Three shafts run inside one another through a robot's forearm. This is the middle one. It takes a belt pulley's torque to a bevel pinion at the wrist.

Positions along the axis, from the pulley's rear face:

- pulley, bore 40, from 0 to 30, with a low key 6 wide and 20 long at 15;
- ball bearing, bore 40, from 33 to 40;
- shrunk-on seal sleeve, bore 39.97, from 840 to 860;
- pinion, bore 40.03, from 926 to its inner shoulder at 974, held by two 6 mm pins at 960;
- the pinion's own bearing, from 939 to 946.

A 20 mm shaft turns inside at another speed; its coupling, 30 across, lies from 31 to 96. Outside is a tube with a 50 bore. Torque reaches 37 N m and speed 3,500 rpm, in both directions. The yearly need is 100.

Torque is small here; whirling and straightness decide. A C45 tube, 40 outside and 32 inside, has a first critical speed of about 7,500 rpm over the 906 between its bearings, twice the running speed. The 32 bore leaves 6 all round the inner shaft, but only 1 round its coupling, so the wall can't grow inward there. The 37 N m causes only 37,000 · 20 / 148,000 = 5 MPa of shear.

The shaft has one outside diameter over its full 974, so it is sawn from tube and ground centreless, with no turning. It is ground to 40.012. That is a light press for the bearing and a shrink fit of 0.04 for the seal sleeve, and the keyed pulley and the pinion still push on by hand.

One keyseat, 2.5 deep, is milled at the rear. At the front a 5.98 hole crosses both walls for the pins. Each pin carries 37/0.04 = 925 N, or 33 MPa. Small chamfers at both ends lead the bearing on.

The model, in build123d:

```python
"""Middle shaft. z runs along the axis toward the pinion; the pulley's rear face is at z = -176."""

from collections import namedtuple
from build123d import *

PX = (1, 0, 0)
PZ = (0, 0, 1)
TIGHT = 0.012  # goes onto a shaft that carries a bearing, k6
GRIP = 0.02  # comes off a hole that holds a dowel or a key
Holes = namedtuple("Holes", "at out d depth kind pitch", defaults=(0,))  # mouths, and the way they look
FOREARM_LENGTH = 1100
KEY_WIDTH = 6
KEY_LENGTH = 20
KEY_SINK = 2.5
KEYSEAT_W = KEY_WIDTH - GRIP  # P9
Shaft = namedtuple("Shaft", "d bore start end keys")
MIDDLE_SHAFT = Shaft(40, 32, -176, 798, (-161,))
PINION_PIN = 56
APEX_A5 = -260
MIDDLE_PINS = Holes([(20, 0, FOREARM_LENGTH + APEX_A5 - PINION_PIN)], PX, 6 - GRIP, 40, "ream")


def figure(corners, plane=Plane.XY):
    """A sketch through corners (x, y) or (x, y, radius)."""
    points = [c[:2] for c in corners]
    if sum(a[0] * b[1] - a[1] * b[0] for a, b in zip(points, points[1:] + points[:1])) < 0:
        points.reverse()
    with BuildSketch() as sketch:
        Polygon(*points, align=None)
        for corner in corners:
            if len(corner) > 2:
                fillet(sketch.vertices().sort_by_distance((*corner[:2], 0))[0], corner[2])
    return plane * sketch.sketch


def spun(corners, at=(0, 0, 0), way=PZ):
    """A round body from its half section (r, z) or (r, z, radius)."""
    return Plane(at, z_dir=way) * Solid.revolve(figure(corners, Plane.XZ).face(), 360, Axis.Z)


def stepped(*corners):
    """A half section (r, z) from corners (diameter, z) or (diameter, z, chamfer)."""
    points, out = [Vector(c[0] / 2, c[1]) for c in corners], []
    for k, (corner, p) in enumerate(zip(corners, points)):
        out += [p + (q - p).normalized() * corner[2] for q in (points[k - 1], points[(k + 1) % len(points)])] if len(corner) > 2 else [p]
    return [(p.X, p.Y) for p in out]


def drill_size(holes):
    """Diameter and full depth of the drill that starts these holes."""
    if holes.pitch:
        return round(holes.d - holes.pitch + 0.01, 1), holes.depth + 3 * holes.pitch * (holes.kind == "blind tap")
    if "ream" in holes.kind:
        return round(holes.d - 0.17, 1), holes.depth + 0.5 * (holes.kind == "blind ream")
    return holes.d, holes.depth


def drilled(*patterns):
    """The rooms of holes; blind ones end in the drill's point."""
    rooms = []
    for holes in patterns:
        (core, deep), r = drill_size(holes), holes.d / 2
        mouth = [(0, 1), (2 * r, 1), (2 * r, 0), (r, -r)] if holes.kind == "countersink" else [(0, 1), (r, 1)]
        if "blind" in holes.kind:
            foot = ([(r, -holes.depth), (core / 2, -holes.depth), (core / 2, -deep)] if holes.pitch else [(r, -deep)]) + [(0, -deep - 0.3 * core)]
        else:
            foot = [(r, -deep - 1), (0, -deep - 1)]
        rooms += [spun(mouth + foot, at, holes.out) for at in holes.at]
    return rooms


def key_outline(d, z, length=KEY_LENGTH, width=KEY_WIDTH):
    """On the floor of a keyseat that looks along +x."""
    with BuildSketch(Plane((d / 2 - KEY_SINK, 0, z), x_dir=PZ, z_dir=PX)) as sketch:
        SlotOverall(length, width)
    return sketch.sketch


def shaft_section(shaft):
    return stepped((shaft.bore, shaft.start), (shaft.d + TIGHT, shaft.start, 0.3), (shaft.d + TIGHT, shaft.end, 0.3), (shaft.bore, shaft.end))


shaft = MIDDLE_SHAFT
rooms = drilled(MIDDLE_PINS)

with BuildPart() as tube:
    revolve(figure(shaft_section(shaft), Plane.XZ), Axis.Z)
    for z in shaft.keys:
        extrude(key_outline(shaft.d, z, width=KEYSEAT_W), 5, mode=Mode.SUBTRACT)
    for room in rooms:
        add(room, mode=Mode.SUBTRACT)

result = tube.part
```
